This housing joins a motor to a feed screw and carries the screw's thrust into a machine base: 14 kN steadily, 25 kN at peak, pulling away from the base.

Datum: the base's end face, its centreline and its underside. M10 taps lie 84 mm either side, at heights 25, 73 and 121. Two 8 mm dowels, 84 mm either side at height 97, go into holes reamed through housing and base together once the housing is aligned. The screw's axis is at height 195. Its bearing cartridge has a 62 mm spigot, 12 mm long, and six M8 screws on an 82 mm circle; its 100 mm shoulder bears on your face in the datum plane. The gear on the screw is 121.5 mm across, 71 to 97 mm behind the datum, and goes in after the screw, which ends 108 mm behind the datum. The motor's axis is at height 123: 95 mm pilot, four M8 on 130 mm. Its pinion's teeth lie 62 to 84 mm ahead of its flange and mesh with the gear's rear 20 mm. A bracket for the cable sockets sits on the far side (+y), on two M6 screws 34 and 94 mm behind the datum, at height 242. Grease inside, coolant outside. 200 a year.

The pinion fixes the length: to line up with the gear, the motor's face must lie 160 mm behind the base. Grey iron, sand-cast round one core, suits a closed box with thick and thin walls at 200 a year.

The thrust acts 59 mm above the ears, which end at height 136. There the two side walls, 8 mm thick and 160 mm deep, see 25,000 x 59 / 68,000 = 22 MPa even without help from the end walls. The front wall is 22 mm thick for the cartridge and its M8 threads, the rear wall 20 mm for the motor.

Ears 29 mm thick take the six M10 screws, and two reamed holes fix the position. The room is 128 mm wide, 3 mm more than the gear on each side, and open at the top so the gear can be lowered in. O-ring grooves round both bores, and a lid on a gasket with four M6 screws, keep coolant out. Top, front and rear are milled.

CAD program (CadQuery, mm):

```python
"""Gearbox housing."""

from math import cos, radians, sin, tan
import cadquery as cq

FRONT, REAR, FAR, NEAR, UP, DOWN = (1, 0, 0), (-1, 0, 0), (0, 1, 0), (0, -1, 0), (0, 0, 1), (0, 0, -1)
SIDES = (-1, 1)
DRAFT = 1
LEAD_IN = 0.5
WAY_Z = 195
MODULE = 1.5
PINION_TEETH = 17
WHEEL_TEETH = 79
SCREW_Z = WAY_Z
MOTOR_Z = SCREW_Z - MODULE * (PINION_TEETH + WHEEL_TEETH) / 2
WHEEL_X = -97
WHEEL_T = 20
BOX_L, BOX_W, BOX_LOW_Z, BOX_TOP_Z, BOX_R = 160, 144, 11, 258, 4
BOX_WALL, BOX_REAR_WALL, BOX_FRONT_WALL, BOX_FLOOR_Z, BOX_INSIDE_R = 8, 20, 22, 26, 6
EAR_Y, EAR_T, EAR_TOP_Z, EAR_SCREW_Y, EAR_SCREW_ZS, EAR_DOWEL_Z = 96, 29, 136, 84, (25, 73, 121), 97
EAR_GRIP = 27
LID_L = 152
LID_SCREW_IN = 9
LID_X, ROOM_X = LID_L / 2 - BOX_L, (BOX_REAR_WALL - BOX_L - BOX_FRONT_WALL) / 2
MOTOR_RING, CARTRIDGE_RING, CORD, RING_GROOVE_W, RING_GROOVE_DEPTH = 100, 67, 2, 3, 1.5  # O-rings
MOTOR_PILOT = 95
MOTOR_BOLTS = 130
BEARING_D = 62
CARTRIDGE_BOLTS = 82
PANEL_X = -64
PANEL_Z = 216
PANEL_SCREWS = 60
PANEL_SCREW_AT = 26
PITCH = {4: 0.7, 5: 0.8, 6: 1, 8: 1.25, 10: 1.5, 12: 1.75, 16: 2}
CLEAR = {4: 4.5, 5: 5.5, 6: 6.6, 8: 9, 10: 11, 12: 13.5}
DOWEL_SLIP = 8.02


class Holes:
    """Like holes that start at their points and run along way. A counterbore or spot face (head) reaches back from there by sink."""

    def __init__(self, points, way, d, depth, kind="drill", through=False, head=0, sink=0, fine=0):
        self.points, self.way, self.d, self.depth = points, way, d, depth
        self.kind, self.through = kind, through
        self.head, self.sink, self.fine = head, sink, fine

    @property
    def pitch(self):
        return self.fine or PITCH[self.d]

    @property
    def drill_d(self):
        return round(self.d - (self.pitch if self.kind == "tap" else 0.2 * (self.kind == "ream")), 1)

    @property
    def drill_depth(self):
        return self.depth + (0 if self.through else 2.5 * self.pitch if self.kind == "tap" else 2 * (self.kind == "ream"))


def polar(radius, angle):
    return radius * cos(radians(angle)), radius * sin(radians(angle))


def bolt_circle(d, count, z, start=0):
    return [(*polar(d / 2, start + k * 360 / count), z) for k in range(count)]


EAR_SCREWS = [(s * EAR_SCREW_Y, z) for s in SIDES for z in EAR_SCREW_ZS]
CARTRIDGE_SCREWS = [(y, SCREW_Z + z) for z, y, _ in bolt_circle(CARTRIDGE_BOLTS, 6, 0, 30)]
MOTOR_SCREWS = [(y, MOTOR_Z + z) for z, y, _ in bolt_circle(MOTOR_BOLTS, 4, 0, 45)]
LID_SCREWS = [(e * (LID_L / 2 - LID_SCREW_IN), s * (BOX_W / 2 - LID_SCREW_IN)) for e in SIDES for s in SIDES]
HOUSING_HOLES = {
    "ears": Holes([(-EAR_GRIP, y, z) for y, z in EAR_SCREWS], FRONT, CLEAR[10], EAR_GRIP, through=True, head=18, sink=6),
    "dowels": Holes([(0, s * EAR_SCREW_Y, EAR_DOWEL_Z) for s in SIDES], REAR, DOWEL_SLIP, EAR_T + 1, "ream", True),
    "cartridge": Holes([(0, y, z) for y, z in CARTRIDGE_SCREWS], REAR, 8, 14, "tap"),
    "motor": Holes([(-BOX_L, y, z) for y, z in MOTOR_SCREWS], FRONT, 8, 13, "tap"),
    "lid": Holes([(LID_X + x, y, BOX_TOP_Z) for x, y in LID_SCREWS], DOWN, 6, 15, "tap"),
    "socket bracket": Holes([(PANEL_X + e * PANEL_SCREWS / 2, BOX_W / 2, PANEL_Z + PANEL_SCREW_AT) for e in SIDES], NEAR, 6, BOX_WALL, "tap", True),
    "drain": Holes([(-BOX_L / 2, BOX_W / 2, BOX_FLOOR_Z + 12)], NEAR, 10, BOX_WALL, "tap", True, fine=1),  # for flushing out spent grease
    "vent": Holes([(PANEL_X + PANEL_SCREWS / 4, BOX_W / 2, MOTOR_Z + 30)], NEAR, 10, BOX_WALL, "tap", True, fine=1),
    "grease": Holes([(WHEEL_X + WHEEL_T - 4, BOX_W / 2, SCREW_Z)], NEAR, 6, BOX_WALL, "tap", True),  # opens onto the wheel's teeth
}


def facing(point, way):
    """A plane at point with its normal along way."""
    return cq.Plane(point, FAR if way in (FRONT, REAR) else FRONT, way)


def both_sides(half):
    return half + [(-u, v) for u, v in reversed(half) if u]


def turned(points):
    """A solid turned about z from corners (radius, z)."""
    return cq.Workplane("XZ").polyline(points).close().revolve(360, (0, 0, 0), (0, 1, 0)).val()


def cut_holes(body, *sets):
    for h in sets:
        r, core = h.d / 2, h.drill_d / 2
        mouth = [(0, -h.sink), (h.head / 2, -h.sink), (h.head / 2, 0)] if h.head else [(0, 0)]
        mouth += [(r + LEAD_IN, 0), (r, LEAD_IN)] if h.kind == "ream" else [(r, 0)]
        end = [(r, h.depth), (core, h.depth), (core, h.drill_depth)] if h.kind == "tap" and not h.through else [(r, h.drill_depth)]
        tool = turned(mouth + end + [(0, h.drill_depth + (0 if h.through else core / tan(radians(59))))])
        for p in h.points:
            body = body.cut(cq.Workplane(obj=tool.moved(cq.Location(facing(p, h.way)))))
    return body


def cut_bore(body, x, z, d, length, lead_ins=(1, 1)):
    """A bore along x with a lead-in at one or both mouths."""
    r, (a, b) = d / 2, lead_ins
    tool = turned([(0, 0), (r + a, 0), *[(r, a)] * bool(a), *[(r, length - b)] * bool(b), (r + b, length), (0, length)])
    return body.cut(cq.Workplane(obj=tool.moved(cq.Location(facing((x, 0, z), FRONT)))))


def housing_room():
    return (
        cq.Workplane("XY", origin=(ROOM_X, 0, BOX_FLOOR_Z))
        .box(BOX_L - BOX_REAR_WALL - BOX_FRONT_WALL, BOX_W - 2 * BOX_WALL, BOX_TOP_Z, centered=(True, True, False))
        .edges("|Z or <Z")
        .fillet(BOX_INSIDE_R)
    )


def housing_body():
    """The outside, parted at y = 0."""
    slope, half = tan(radians(DRAFT)), BOX_W / 2
    plan = [(EAR_Y, 0), (EAR_Y, EAR_T), (half, EAR_T + (EAR_Y - half) * slope), (half, BOX_L)]
    box = [(0, BOX_LOW_Z), (EAR_Y + 1, BOX_LOW_Z + (EAR_Y + 1) * slope), (EAR_Y + 1, EAR_TOP_Z), (half, EAR_TOP_Z + (EAR_Y + 1 - half) * slope), (half, BOX_TOP_Z)]
    body = (
        cq.Workplane(cq.Plane((0, 0, 0), FAR, UP))
        .polyline(both_sides(plan))
        .close()
        .extrude(BOX_TOP_Z + 20)
        .edges("|Z")
        .filter(lambda e: abs(e.Center().x + EAR_T) < 1)
        .fillet(3)
    )
    side = (
        cq.Workplane("YZ", origin=(20, 0, 0))
        .polyline(both_sides(box))
        .close()
        .extrude(-(BOX_L + 40))
        .edges("|X")
        .filter(lambda e: abs(e.Center().z - EAR_TOP_Z) < 1 and abs(e.Center().y) > EAR_Y)
        .fillet(6)
        .edges("|X")
        .filter(lambda e: abs(e.Center().z - EAR_TOP_Z) < 1 and abs(e.Center().y) < half + 1)
        .fillet(3)
    )
    return body.intersect(side)


housing = housing_body().edges("|Z and <X").fillet(BOX_R).cut(housing_room())
housing = cut_bore(housing, -BOX_FRONT_WALL - 1, SCREW_Z, BEARING_D, BOX_FRONT_WALL + 1, (0, 1))
housing = cut_bore(housing, -BOX_L, MOTOR_Z, MOTOR_PILOT, BOX_REAR_WALL + 1, (1, 0))
for bore, centre, inward in ((MOTOR_RING, (-BOX_L, 0, MOTOR_Z), FRONT), (CARTRIDGE_RING, (0, 0, SCREW_Z), REAR)):
    groove = (
        cq.Workplane(facing(centre, inward))
        .circle((bore + CORD + RING_GROOVE_W) / 2)
        .circle((bore + CORD - RING_GROOVE_W) / 2)
        .extrude(RING_GROOVE_DEPTH)
    )
    housing = housing.cut(groove)
housing = cut_holes(housing, *HOUSING_HOLES.values())

result = housing
```
